This pinion turns on a fixed 1.2 mm hardened pin in a servo's gearbox and drives a hardened 46-tooth, module 0.4 wheel (shift -0.75) at 10:46 across 11.05 mm. Measured up the pin from the post it stands on, a brass bell with a 3.0 mm bore, chamfered 0.15 mm at both mouths, and a 10 mm outside is to be fixed to it between 0.2 and 1.9 mm, the driven wheel lies from 2.35 to 4.35 mm, and a thrust face closes the space at 4.6 mm. Stall brings 0.31 N m through the bell; speed is about 400 rpm in grease. The shop needs 50,000 a year and can't grind bores this small.

Ten small teeth pass 0.31 N m / 2.0 mm = 155 N at stall, so the pinion is hobbed in case-hardening steel. A shift of +0.4 removes nearly all the undercut and thickens the roots. Between the 1.225 mm bore and the root circle, 3.32 mm across, is a rim of 1.05 mm, or 1.2 tooth depths.

The hub has to drive brass over only 1.4 mm of full bore. A plain press would need about 0.010 mm of interference at its loosest. With normal tolerances that becomes 0.026 mm at the tightest, and the brass would yield. The hub is therefore 3.08 mm across with a straight knurl that cuts into the bell.

It is 1.85 mm long, so 0.15 mm stands out below the bell as the thrust face. The whole pinion is 4.4 mm long, which leaves 0.2 mm of end play. The bore is reamed before hardening, with chamfers at both ends.

CAD program (CadQuery, mm):

```python
"""Second pinion. Its hub has a straight knurl that cuts into the brass bell; it is drawn smooth.

The hub's free end is at z = 0, drawn 0.05 above the post. The names in _Z are heights in the servo, where the post's top is at 24.8.
"""

import math
import cadquery as cq

PRESSURE_ANGLE = 20
SECOND_PINION = dict(module=0.4, teeth=10, shift=0.4, topping=0.1, backlash=0.0)


def tip_radius(gear):
    return gear["module"] * (gear["teeth"] / 2 + 1 + gear["shift"] - gear["topping"])


def root_radius(gear):
    return gear["module"] * (gear["teeth"] / 2 - 1.25 + gear["shift"])


END_PLAY = 0.2
WHEEL_CLEARANCE = 0.2
THRUST_GAP = 0.05
THRUST_RISE = 0.15
GEAR_GAP = END_PLAY + WHEEL_CLEARANCE
THIRD_FACE = 2.0
OUTPUT_FACE = 4.0
OUTPUT_WHEEL_Z = 22.65
THIRD_WHEEL_Z = OUTPUT_WHEEL_Z + OUTPUT_FACE + GEAR_GAP + 2 * THRUST_GAP
THIRD_TOP_Z = THIRD_WHEEL_Z + THIRD_FACE + THRUST_RISE
GEAR_CEILING_Z = THIRD_TOP_Z + END_PLAY - 2 * THRUST_GAP
SECOND_TOP_Z = GEAR_CEILING_Z - END_PLAY + THRUST_GAP
SECOND_BORE = 1.225
BORE_CHAMFER = 0.15
KNURL_PRESS = 0.08
SECOND_HUB = 3.0
HOOD_TOP_Z = 24.8
BELL_TOP_Z = THIRD_WHEEL_Z - GEAR_GAP - THRUST_GAP
SECOND_PINION_Z = HOOD_TOP_Z + THRUST_GAP
SECOND_HUB_LENGTH, SECOND_PINION_LENGTH = BELL_TOP_Z - SECOND_PINION_Z, SECOND_TOP_Z - SECOND_PINION_Z


def gear_outline(gear, z):
    """Involute spur teeth, one of them centred on +x, as a closed wire at height z."""
    module, teeth = gear["module"], gear["teeth"]
    pressure = math.radians(PRESSURE_ANGLE)
    pitch, root, tip = module * teeth / 2, root_radius(gear), tip_radius(gear)
    base = pitch * math.cos(pressure)
    thickness = module * (math.pi / 2 + 2 * gear["shift"] * math.tan(pressure)) - gear["backlash"]

    def polar(radius, angle):
        return radius * math.cos(angle), radius * math.sin(angle)

    def point(radius, side, turn=0.0):
        roll = math.acos(min(base / radius, 1))
        angle = turn + side * (thickness / (2 * pitch) + math.tan(pressure) - pressure - math.tan(roll) + roll)
        return polar(radius, angle)

    radii = [base + (tip - base) * (k / 5) ** 1.5 for k in range(6)]
    step = 2 * math.pi / teeth
    outline = cq.Workplane("XY", origin=(0, 0, z)).moveTo(*point(root, -1))
    for k in range(teeth):
        turn = k * step
        rising = [point(radius, -1, turn) for radius in radii]
        falling = [point(radius, 1, turn) for radius in reversed(radii)]
        outline = (
            outline.lineTo(*rising[0])
            .spline(rising[1:], includeCurrent=True)
            .threePointArc(polar(tip, turn), falling[0])
            .spline(falling[1:], includeCurrent=True)
            .lineTo(*point(root, 1, turn))
            .threePointArc(polar(root, turn + step / 2), point(root, -1, turn + step))
        )
    return outline.close()


def chamfered_bore(diameter, z0, z1, lead=BORE_CHAMFER):
    """A bore with a lead-in at each mouth."""
    radius = diameter / 2
    return (
        cq.Workplane("XZ")
        .polyline([(0, z0), (radius + lead, z0), (radius, z0 + lead), (radius, z1 - lead), (radius + lead, z1), (0, z1)])
        .close()
        .revolve(360, (0, 0), (0, 1))
    )


gear = SECOND_PINION
bore = SECOND_BORE
hub = SECOND_HUB + KNURL_PRESS
hub_length = SECOND_HUB_LENGTH
length = SECOND_PINION_LENGTH
lead = BORE_CHAMFER

result = (
    cq.Workplane("XY")
    .circle(hub / 2)
    .extrude(hub_length)
    .faces("<Z")
    .edges()
    .chamfer(lead)
    .union(gear_outline(gear, hub_length).extrude(length - hub_length))
    .cut(chamfered_bore(bore, 0, length))
)
```
